Two scissor blades turn on this pin in the nose of a small cutter. Heights are from the slot's upper wall, downwards.

1. Above the wall is a 7 mm thick cheek with an M3 thread through it.
2. The blades, each 3 mm thick at the hub with a Ø4 H7 eye, fill the first 6 mm.
3. Below them lie two disc springs in series, 8 × 4.2 × 0.3 mm. Each gives 76 N when squeezed to a height of 0.45 mm, and that force must come without any setting.
4. The lower cheek has a Ø8.5 H7 hole from 6.06 mm to its outer face at 13 mm. The pin goes in from there and must not stand out.
5. The blades push sideways in opposite directions, with up to 1,500 N each, 3 mm apart.
6. 360 a year; it is removed whenever blades are changed.

A fixed spring force means a fixed length, so the pin screws in until a shoulder stops on the upper wall. The shank below it is 6 + 2 × 0.45 = 6.9 mm long, and that alone sets the 76 N.

The shank is Ø3.98. Between the blades it is sheared with 1,500 / 12.4 = 121 MPa. If the head alone held it, it would also be bent with 1,500 × 3 / 6.2 = 730 MPa. It must not wear either, so I use O1 tool steel, turned, hardened and ground on shank and head.

The head is Ø8.47 and 6 mm high. It fits the lower cheek's hole closely, so the pin is held at both ends and does not hang from its M3 thread. It ends at 12.9 mm, just inside the nose.

A Ø2.3 relief behind the thread lets the shoulder seat fully. A 3 mm hexagon socket is broached into the head.

The model, in build123d:

```python
"""Pivot pin. z = 0 is its shoulder, which stops on the slot's upper wall; z points up, so the brief's heights are negative here."""

from typing import NamedTuple
from build123d import *

PZ = (0, 0, 1)
ON_BASE = (Align.CENTER, Align.CENTER, Align.MIN)
PITCH = {2: 0.4, 3: 0.5, 4: 0.7, 5: 0.8, 6: 1}  # ISO coarse threads
SLIP = 0.03  # a spigot's clearance in its bore


class Holes(NamedTuple):
    """A set of equal holes."""
    into: tuple  # the way in
    at: list  # their mouths
    d: float  # diameter; of a thread, the major one
    depth: float
    thread: float = 0  # tapped length
    steps: tuple = ()  # (diameter, depth) of wider steps, widest first
    through: bool = False
    fit: bool = False  # reamed or bored to H7
    flat: bool = False  # flat bottom
    lead: float = 0  # chamfer or countersink at the mouth
    fine: float = 0  # pitch of a fine thread

    @property
    def pitch(self):
        return self.fine or PITCH[self.d]

    @property
    def core(self):
        return round(self.d - self.pitch, 2) if self.thread else self.d


PIVOT_M = 3
PIVOT_D = 4
PIN_HEAD_D = 8.5
PIN_HEAD_H = 6
BLADE_T = 3
DISC_FITTED = 0.45
PIN_R, PIN_HEAD_R, PIN_SHANK, PIN_TIP = (PIVOT_D - 0.02) / 2, (PIN_HEAD_D - SLIP) / 2, 2 * (BLADE_T + DISC_FITTED), 6.5
PIN_END, PIN_RELIEF, PIN_SOCKET = -PIN_SHANK - PIN_HEAD_H, (2.3, 0, 1.2), (3, 2.5)  # the socket: across flats, depth
PIN_OUTSIDE = [(PIN_HEAD_R - 0.3, PIN_END), (PIN_HEAD_R, PIN_END + 0.3), (PIN_HEAD_R, -PIN_SHANK), (PIN_R, -PIN_SHANK), (PIN_R, -0.15), (PIN_R - 0.15, 0),
               (PIVOT_M / 2, 0), (PIVOT_M / 2, PIN_TIP - 0.4), (PIVOT_M / 2 - 0.4, PIN_TIP)]
PIN_HOLE = Holes(PZ, [(0, 0, PIN_END)], PIN_SOCKET[0], PIN_SOCKET[1] + 1)


def drill(*sets):
    for holes in sets:
        with Locations(*[Plane(at, z_dir=holes.into) for at in holes.at]):
            for d, depth in (*holes.steps, (holes.d, holes.thread), (holes.core, holes.depth)):
                if depth:
                    Cylinder(d / 2, depth, align=ON_BASE, mode=Mode.SUBTRACT)
            if holes.lead:
                Cone(holes.d / 2 + holes.lead, holes.d / 2, holes.lead, align=ON_BASE, mode=Mode.SUBTRACT)


def half_section(points):
    with BuildSketch(Plane.XZ) as section:
        Polygon(*points, align=None)
    return section.sketch


def solid_section(outside):
    return half_section([(0, outside[0][1]), *outside, (0, outside[-1][1])])


def ring_section(bore, outside, z0, z1):
    return half_section([(bore / 2, z0), (outside / 2, z0), (outside / 2, z1), (bore / 2, z1)])


def groove(root, z0, z1):
    revolve(ring_section(root, 2 * root, z0, z1), Axis.Z, mode=Mode.SUBTRACT)


def hexagon(across_flats, plane=Plane.XY):
    with BuildSketch(plane) as section:
        RegularPolygon(across_flats / 2, 6, major_radius=False)
    return section.sketch


with BuildPart() as part:
    revolve(solid_section(PIN_OUTSIDE), Axis.Z)
    groove(*PIN_RELIEF)
    drill(PIN_HOLE)
    extrude(hexagon(PIN_SOCKET[0], Plane.XY.offset(PIN_END)), PIN_SOCKET[1], mode=Mode.SUBTRACT)

result = part.part
```
